Inside a rotary switch's deck, this piece joins a clamped wire to a fixed silver contact. It sits at the upper right, and half a turn round at the lower left. Positions are right, up and back from where the switch's axis meets the deck's front face.

- Wires of 1 to 4 mm² run upward on either side of a screw. A clamp 9.6 mm wide presses them on a face 9.5 mm right, which looks outward.
- Screw: M3.5 x 0.6, crosswise, 9.3 mm up and 8.8 mm back.
- Contact: a rivet with a 2 mm shank and a head 4 mm wide, 0.6 mm thick. Its face looks up, at 4.8 right, 15 up, 5.8 back, and takes 2 N.
- Deck slot: 8.35 to 9.65 right, from 4.45 up and 3.1 back.
- The next deck begins 13 mm back. A groove in line with the slot gives room to 14.5 mm, but only below 13.2 up.
- Nothing closer than 2.35 mm to the middle plane.
- 25 A at 440 V, dry cabinet.
- 1,000,000 a year.

The wire is pressed on an upright face and the contact looks upward, so the piece is a strip bent once through 90°. A million a year justifies a progressive die. Brass C260 conducts, bends and holds a thread; tin keeps the clamping face from tarnishing.

- **Clamping plate, 11.2 x 8 x 1 mm:** it backs the whole 9.6 mm clamp. Its rear edge reaches 14.4 mm back, into the next deck's groove, so both decks hold it.
- **Section beside the screw:** 11.2 - 3.5 = 7.7 mm², which carries 25 / 7.7 = 3.2 A/mm².
- **Extruded collar:** the strip alone gives 1 / 0.6 = 1.7 threads. With 1.1 mm of collar it is 2.1 / 0.6 = 3.5.
- **Leg, 9.6 mm wide:** it lies above the groove, so it stops at 12.8 mm, 0.2 mm short of the next deck.
- **Bend, 0.8 mm inside radius:** near one thickness, so the brass does not crack. The rivet's head starts 0.9 mm past the bend, on flat metal.

The leg's rear inner corner is cut off by 4.2 mm.

The model, in OpenSCAD:

```openscad
// Mirrored terminal.

$fn = 96;

SCREW_Y = 9.3;
SCREW_Z = 8.8;
POCKET_X = 9.5;
STRIP_T = 1;
BEND_R = 0.8;
LEG_W = 9.6;
LEG_R = 1.5;
LEG_CUT = 4.2;
TERMINAL_W = 11.2;
FOOT_Y = 4.6;
SHOULDER_Y = 12.6;
LEG_Y = 13.4;
LEG_END = 2.5;
THREAD_COLLAR = 1.1;
TERMINAL_SCREW = [3.5, 7, 7, 2.6];
TIP_X = 4.8;
RIVET_D = 2;
BRIDGE_W = 5.2;
CONTACT_Z = SCREW_Z - (TERMINAL_W - BRIDGE_W) / 2;  // deep in the deck, for 6.3 of creepage through its seam

eps = 0.01;
leg = LEG_Y - SCREW_Y;
leg_top = POCKET_X - LEG_END;

function arc(centre, r, from, to, steps = 24) =
    [for (i = [0 : steps])
        let (a = from + (to - from) * i / steps)
        centre + r * [cos(a), sin(a)]];

// The bent strip, seen along x.
module section() {
    bend = [leg - BEND_R, STRIP_T + BEND_R];
    polygon(concat(
        [[0, 0]],
        arc(bend, BEND_R + STRIP_T, -90, 0),
        [[leg + STRIP_T, leg_top + eps], [leg, leg_top + eps]],
        arc(bend, BEND_R, 0, -90),
        [[0, STRIP_T]]
    ));
}

// The leg's outline, seen along y, with its front corner rounded and its rear one cut.
module leg_outline() {
    front = -TERMINAL_W / 2;
    rear = front + LEG_W;
    polygon(concat(
        [[front, -eps], [rear, -eps], [rear, leg_top - LEG_CUT], [rear - LEG_CUT, leg_top]],
        arc([front + LEG_R, leg_top - LEG_R], LEG_R, 90, 180)
    ));
}

module bent_leg() {
    intersection() {
        translate([-TERMINAL_W / 2 - eps, 0, 0])
            rotate([90, 0, 90])
                linear_extrude(LEG_W + 2 * eps)
                    section();
        translate([0, leg + STRIP_T + eps, 0])
            rotate([90, 0, 0])
                linear_extrude(leg + STRIP_T + 2 * eps)
                    leg_outline();
    }
}

// From the screw's axis on the clamping face; z points into the deck, and x to its rear, or to its front once mirrored.
module terminal() {
    difference() {
        union() {
            bent_leg();
            translate([0, (FOOT_Y + SHOULDER_Y) / 2 - SCREW_Y, 0])
                linear_extrude(STRIP_T)
                    offset(r = STRIP_T / 2)
                        square([TERMINAL_W - STRIP_T, SHOULDER_Y - FOOT_Y - STRIP_T], center = true);
            cylinder(h = STRIP_T + THREAD_COLLAR, r = (TERMINAL_SCREW[0] + STRIP_T) / 2);
        }
        translate([0, 0, -eps])
            cylinder(h = STRIP_T + THREAD_COLLAR + 2 * eps, r = TERMINAL_SCREW[0] / 2);
        translate([CONTACT_Z - SCREW_Z, leg + STRIP_T + eps, POCKET_X - TIP_X])
            rotate([90, 0, 0])
                cylinder(h = STRIP_T + 2 * eps, r = RIVET_D / 2);
    }
}

mirror([1, 0, 0])
    terminal();
```
